- Job: covers the tilting head of a camera mount and carries accessories on top.
- Datum: tilt axis, mid-plane y = 0; x forward, z up.
- Inside: a bracket 35.3 mm wide, up to z = 28, with M2.5 threads on each side at (15.5, 17) and (35.5, 17).
- Lens: front glass at x = 65.3, z = 2.5; it sees 80° to every side of its axis.
- Servo screws: heads 3.3 mm across stand out to 18.95 mm from the mid-plane at (8.3, 10.25) on both sides, (29, ±10.25) on the left and (32.75, ±10.25) on the right.
- Fork arms: inner faces 37.3 mm apart, within 10.5 mm of the tilt axis in front and above; behind, their edge slants from (−4.2, 10.5) to (−21, −5.5). They stand still while the head tilts from 45° down to 90° up.
- Below: fixed screw heads 51.5 mm under the tilt axis.
- Accessory rail: two M3 screws 40 mm apart, 0.2 kg.
- Knock: 30 N sideways. 2,000 a year.

Sheet suits a shape that may still change, so the hood is 1.5 mm 5052-H32, laser cut and bent four times by 45°, then anodised. It is 38.6 mm wide and 80 mm long. Inside it has 0.3 mm of play on the bracket and slides on from the front.

The roof's top is at z = 31.5 and ends 0.5 mm ahead of the lens. From the front glass that edge is 89° off axis, which should keep it outside the picture; that has to be tested.

The sides overlap the fork's arms, so they are cut away round them. The slanted rear edge clears the arms by 2 mm at 90° up. The lower edge passes above the upper servo screws. In front, the sides' lower corner is cut at 45°; with the head fully down it lies level, nearly 8 mm above the fixed screws.

Four countersunk M2.5 holes, made after bending, hold the hood. On the roof, a 3.4 mm hole and a keyhole slot take the rail. Each side has a barred opening behind the camera, but the bracket's flange lies close behind it, so it passes little air.

The part in CadQuery (millimetres):

```python
"""Hood."""

import math
import cadquery as cq

SHEET = 1.5
BEND_R = 1.5
BEND_OUT = BEND_R + SHEET
K_FACTOR = 0.38
CLEAR_M25 = 2.7
SINK_M25 = 4.7
FORK_PLAY = 0.3  # each folded fork is this much wider than what slides into it
SERVO_FACE = 16
CARRIER_IN = SERVO_FACE + FORK_PLAY / 2
HOOD_SCREWS = [(15.5, 17), (35.5, 17)]
HOOD_HALF = CARRIER_IN + 2 * SHEET + FORK_PLAY / 2
HOOD_ROOF, HOOD_KNEE, HOOD_BEND = 31.5, 23.3, 45
HOOD_SETBACK = BEND_OUT * math.tan(math.radians(HOOD_BEND / 2))
HOOD_ALLOWANCE = math.radians(HOOD_BEND) * (BEND_R + K_FACTOR * SHEET)
ROOF_FLAT = HOOD_HALF - (HOOD_ROOF - HOOD_KNEE) - HOOD_SETBACK
SLOPE_L = (HOOD_ROOF - HOOD_KNEE) / math.sin(math.radians(HOOD_BEND)) - 2 * HOOD_SETBACK
SIDE_TOP = HOOD_KNEE - HOOD_SETBACK
HOOD_TIP, HOOD_BROW, HOOD_CHEEK, HOOD_REAR, HOOD_TAIL, HOOD_LOW = 65.8, 62, 57.8, -10, -14.2, -13.8
SIDE_REAR = -3.8
SLOPE_REAR = SIDE_REAR - HOOD_ALLOWANCE
ROOF_HALF = [(HOOD_TIP, 0), (HOOD_TIP, ROOF_FLAT), (HOOD_REAR, ROOF_FLAT), (HOOD_TAIL, 5.8, 1), (HOOD_TAIL, 0)]
ROOF_HOLE_X, ROOF_KEY_X, ROOF_KEY_D, ROOF_SLOT_END, ROOF_HOLE = 41, -3, 6.6, 2.2, 3.4  # for the accessory rail
SLOPE_OUTLINE = [(HOOD_REAR, 0), (HOOD_TIP, 0), (HOOD_TIP, 3, 1.5), (HOOD_BROW, 6.8, 1.5), (HOOD_BROW, SLOPE_L), (SLOPE_REAR, SLOPE_L),
                 (HOOD_REAR, SLOPE_L + HOOD_REAR - SLOPE_REAR, 1.5)]
SIDE_OUTLINE = [(SIDE_REAR, SIDE_TOP), (6.3, 12, 0.3), (7.3, 12.8, 1.5), (9.3, 12.8, 1.5), (10.5, 11.8, 0.6), (12.2, 13.4, 1.5), (18.8, 13.4, 1), (20, 14.3, 1), (33, 14.3, 2),
                (35.4, 12, 2), (35.4, -9.5, 2), (39.7, HOOD_LOW, 2), (48.2, HOOD_LOW, 2), (HOOD_CHEEK, -4.2, 2), (HOOD_CHEEK, 15.2, 2), (HOOD_BROW, 19.4, 2), (HOOD_BROW, SIDE_TOP)]
VENT_OUTLINE = [(39.2, 10.6, 0.4), (45.4, 4.4, 0.5), (45.4, -10.4, 0.6), (41.5, -10.4, 1), (39.2, -8.1, 1)]
LOUVRE_TIP, LOUVRE_PITCH, LOUVRE_W, LOUVRES = (41.4, 5.7), 3.5, 1.1, 4


def outline(points):
    """A face through corners (u, v), or (u, v, radius) where they are rounded."""
    corners = [p[:2] for p in points]
    face = cq.Sketch().polygon(corners + corners[:1])
    for u, v, radius in (p for p in points if len(p) > 2):
        face = face.reset().vertices(cq.selectors.NearestToPointSelector((u, v, 0))).fillet(radius)
    return face.reset()


def mirrored(half, su, sv):
    """A run of corners that ends on a line of symmetry, and its image on the way back."""
    return half[:-1] + [(su * p[0], sv * p[1], *p[2:]) for p in half[-2::-1]]


def both_halves(half, su=1, sv=-1):
    return outline(mirrored(half, su, sv)[1:-1])


def bend(centre, start, angle, length):
    """The sheet's section through a bend, extruded forward from the rear."""
    def at(radius, part):
        a = math.radians(start + part * angle)
        return centre.y + radius * math.cos(a), centre.z + radius * math.sin(a)

    return (
        cq.Workplane("YZ", origin=(HOOD_REAR, 0, 0))
        .moveTo(*at(BEND_R, 0))
        .threePointArc(at(BEND_R, 0.5), at(BEND_R, 1))
        .lineTo(*at(BEND_OUT, 1))
        .threePointArc(at(BEND_OUT, 0.5), at(BEND_OUT, 0))
        .close()
        .extrude(length)
    )


def hood_roof():
    return (
        cq.Workplane("XY", origin=(0, 0, HOOD_ROOF - SHEET))
        .placeSketch(both_halves(ROOF_HALF))
        .extrude(SHEET)
        .moveTo(ROOF_HOLE_X, 0)
        .circle(ROOF_HOLE / 2)
        .cutBlind(SHEET)
        .moveTo(ROOF_KEY_X, 0)
        .circle(ROOF_KEY_D / 2)
        .cutBlind(SHEET)
        .moveTo((ROOF_KEY_X + ROOF_SLOT_END) / 2, 0)
        .slot2D(ROOF_SLOT_END - ROOF_KEY_X + ROOF_HOLE, ROOF_HOLE)
        .cutBlind(SHEET)
    )


def hood_side():
    plane = cq.Plane((0, HOOD_HALF, 0), (1, 0, 0), (0, -1, 0))
    louvres = (
        cq.Workplane(plane)
        .pushPoints([(LOUVRE_TIP[0] + 3, LOUVRE_TIP[1] - k * LOUVRE_PITCH - 3) for k in range(LOUVRES)])
        .slot2D(6 * math.sqrt(2) + LOUVRE_W, LOUVRE_W, -45)
        .extrude(SHEET)
    )
    vent = cq.Workplane(plane).placeSketch(outline(VENT_OUTLINE)).extrude(SHEET).cut(louvres)
    return cq.Workplane(plane).placeSketch(outline(SIDE_OUTLINE)).extrude(SHEET).cut(vent)


def outward(angle):
    return cq.Vector(0, math.cos(math.radians(angle)), math.sin(math.radians(angle)))


knee, eave = cq.Vector(0, HOOD_HALF - BEND_OUT, SIDE_TOP), cq.Vector(0, ROOF_FLAT, HOOD_ROOF - BEND_OUT)
slope = cq.Plane(eave + outward(HOOD_BEND) * BEND_OUT, (1, 0, 0), outward(HOOD_BEND))

# the slanted rear edge runs on through the bend
rear_cut = cq.Solid.makeLoft([
    cq.Workplane(cq.Plane(knee, (1, 0, 0), outward(90 + part * HOOD_BEND)))
    .center(SIDE_REAR - part * HOOD_ALLOWANCE - 10 / 2, BEND_R + SHEET / 2)
    .rect(10, 2 * SHEET)
    .val()
    for part in (0, 0.5, 1)
])

hood = (
    bend(knee, 0, HOOD_BEND, HOOD_BROW - HOOD_REAR)
    .cut(cq.Workplane(obj=rear_cut))
    .union(hood_side())
    .union(cq.Workplane(slope).placeSketch(outline(SLOPE_OUTLINE)).extrude(-SHEET))
    .union(bend(eave, HOOD_BEND, HOOD_BEND, HOOD_TIP - HOOD_REAR))
)
hood = (
    hood.copyWorkplane(cq.Workplane("ZX", origin=(0, HOOD_HALF, 0)))
    .pushPoints([(z, x) for x, z in HOOD_SCREWS])
    .cskHole(CLEAR_M25, SINK_M25, 90)
)
hood = hood.mirror("XZ", union=True).union(hood_roof())

result = hood
```
